Drill masts slide on rails, and steel shoes grip those rails. This is the renewable sliding insert in each shoe. Datum: the mast's centre line; x across, y toward the shoe's mounting face.

- The shoe's pocket runs from x = 60 (open) to 80 and from y = 50 to 72, 100 long.
- The rail with its stainless cladding lies between y = 54.25 and 67.75, and its edge is at x = 75.8.
- An M8 set screw comes through the shoe at y = 61, halfway along. Its tip stops at x = 77 and must keep the insert from creeping.
- Load: up to 2 kN on a face. Speed: slow while drilling, 0.3 m/s on the unloaded return.

No lubrication, because oil would hold the stone dust. Eight per machine make 320 a year.

Without grease, the insert needs a plastic that runs dry on stainless steel. Acetal does, and it takes up too little water to swell tight. The rail face covers about 16 x 100 mm, so 2 kN presses with 1.3 MPa.

The outside fills the pocket, 20 x 22 x 100 mm. Into it goes a slot 14.1 mm wide and 16.05 mm deep. That leaves 0.3 mm of play on each rail face and 0.25 mm at the edge, with walls of just under 4 mm.

An 8.2 mm hole through the back takes the set screw's tip as a dowel. The tip ends about 1 mm short of the sliding face, so the insert must be renewed before it has worn that far there.

At 320 a year, milling from bar is quick: one slot, one hole, cut to length. A mould isn't needed.

The model, in OpenSCAD:

```openscad
// Shoe liner.

$fn = 96;
eps = 0.01;

BEAM_CORE = 110;
RAIL_W = 150;
RAIL_T = 12;
SHOE_X = 60;
SHOE_L = 100;
LINER = 5;
LINER_PLAY = 0.25;
SLIDE_BAR_T = 0.8;

RAIL_Y = [BEAM_CORE / 2, BEAM_CORE / 2 + RAIL_T];
LINER_X = [SHOE_X, RAIL_W / 2 + LINER];
LINER_Y = [RAIL_Y[0] - LINER, RAIL_Y[1] + LINER];
LINER_ROOM = SLIDE_BAR_T + LINER_PLAY;

module oblong(xs, ys) {
    translate([xs[0], ys[0]])
        square([xs[1] - xs[0], ys[1] - ys[0]]);
}

module liner() {
    difference() {
        linear_extrude(SHOE_L, center = true)
            difference() {
                oblong(LINER_X, LINER_Y);
                oblong([LINER_X[0] - eps, RAIL_W / 2 + LINER_ROOM],
                       [RAIL_Y[0] - LINER_ROOM, RAIL_Y[1] + LINER_ROOM]);
            }

        // takes the tip of a set screw, which is thread-locked
        translate([LINER_X[1] - LINER, (RAIL_Y[0] + RAIL_Y[1]) / 2, 0])
            rotate([0, 90, 0])
                cylinder(d = 8.2, h = LINER + eps);
    }
}

liner();
```
